- Short upright at either end of a framed front, 132 mm high, in the upper row of a vanity. Six per vanity, 6,000 a year. It must suit fronts of two widths, left and right.
- Datum: the front's outer edge and its back face.
- Case or divider 3 mm away from the outer edge.
- Rails above and below: 18 mm thick, a 26 mm flat, then a 12 mm moulded edge toward the panel. Their tenons are 18 mm long, 22 mm high and 5.8 mm thick, flush with the rail's outer edge and midway through its thickness.
- Panel 9 mm thick, flush with the back; its tongue lies 4.5 to 9 mm from the back and reaches 5 mm into the frame.
- The knob is bolted through the panel to the structure behind, so the frame takes only fingers and knocks.
- Damp air, and wet hands on the paint.

With only 132 mm of height, a wide frame would leave hardly any panel. I keep the rails' 26 mm flat and 12 mm moulded edge, 38 mm in all, so 56 mm of panel shows between the rails.

It is cut from the same run of moulded pine, 18 mm thick. At both ends the moulded edge is removed and mitred at 45 degrees, so the profile runs round the corner. Behind each mitre is an open-ended mortise, 6 mm wide and 18.2 mm deep. It leaves 7.8 mm of wood to the outer edge, and the 0.2 mm of extra room is for glue.

The groove is 6 mm deep, 1 mm more than the tongue, so the frame closes on its shoulders and not on the panel. The stile is the same from either end, so one part serves left and right.

CAD program (CadQuery, mm):

```python
"""Low front stile, drawn lying along x: its outer edge is on y = 0 and its back on z = 0."""

import math

import cadquery as cq

HEIGHT = 889
STONE = 18
LEG_H = 163
CASE_H = HEIGHT - STONE - LEG_H
BOARD = 18
RAIL, TOP_RAIL, LOWER_H = 20, 26, 504
WAIST = RAIL + LOWER_H  # underside of the waist rail
UPPER_H = CASE_H - TOP_RAIL - WAIST - RAIL
FIT = 0.2
GAP = 3
DRAWER_FLAT = 26
EDGE_W, EDGE_BEVEL, EDGE_DROP = 12, 3.5, 5
PANEL_T = 9
TONGUE = 4.5
GROOVE = 6
TENON_T, TENON_L, TENON_SHOULDER = 6, 18, 4
LOW_H = UPPER_H - 2 * GAP


def frame_section(plane, flat):
    """Flat face, then a bevel and a shallow cove down toward the panel's groove."""
    inner, back_lip = flat + EDGE_W, PANEL_T - TONGUE - FIT
    cove = [(inner, BOARD - EDGE_DROP), (flat + EDGE_BEVEL, BOARD - EDGE_BEVEL)]
    groove = [(inner, back_lip), (inner - GROOVE, back_lip), (inner - GROOVE, PANEL_T), (inner, PANEL_T)]
    # the cove leaves the inner edge parallel to the face
    run, rise = cove[0][0] - cove[1][0], cove[1][1] - cove[0][1]
    radius = (run**2 + rise**2) / (2 * rise)
    half = math.atan2(rise, run)
    middle = (inner - radius * math.sin(half), cove[0][1] + radius * (1 - math.cos(half)))
    return (
        cq.Workplane(plane)
        .polyline([cove[1], (flat, BOARD), (0, BOARD), (0, 0), (inner, 0), *groove, cove[0]])
        .threePointArc(middle, cove[1])
        .close()
    )


height = LOW_H
flat = DRAWER_FLAT

foot = height / 2 - flat
stile = frame_section("YZ", flat).extrude(height / 2, both=True)

miter = (
    cq.Workplane("XY")
    .polyline([(foot, flat), (height, flat), (height, flat + EDGE_W), (foot - EDGE_W, flat + EDGE_W)])
    .close()
    .extrude(BOARD)
)
stile = stile.cut(miter).cut(miter.mirror("YZ"))

mortises = (
    cq.Workplane("XZ", origin=(0, flat, BOARD / 2))
    .rarray(height, 1, 2, 1)
    .slot2D(2 * (flat - TENON_SHOULDER) + TENON_T, TENON_T)
    .extrude(TENON_L + FIT)
)
result = stile.cut(mortises)
```
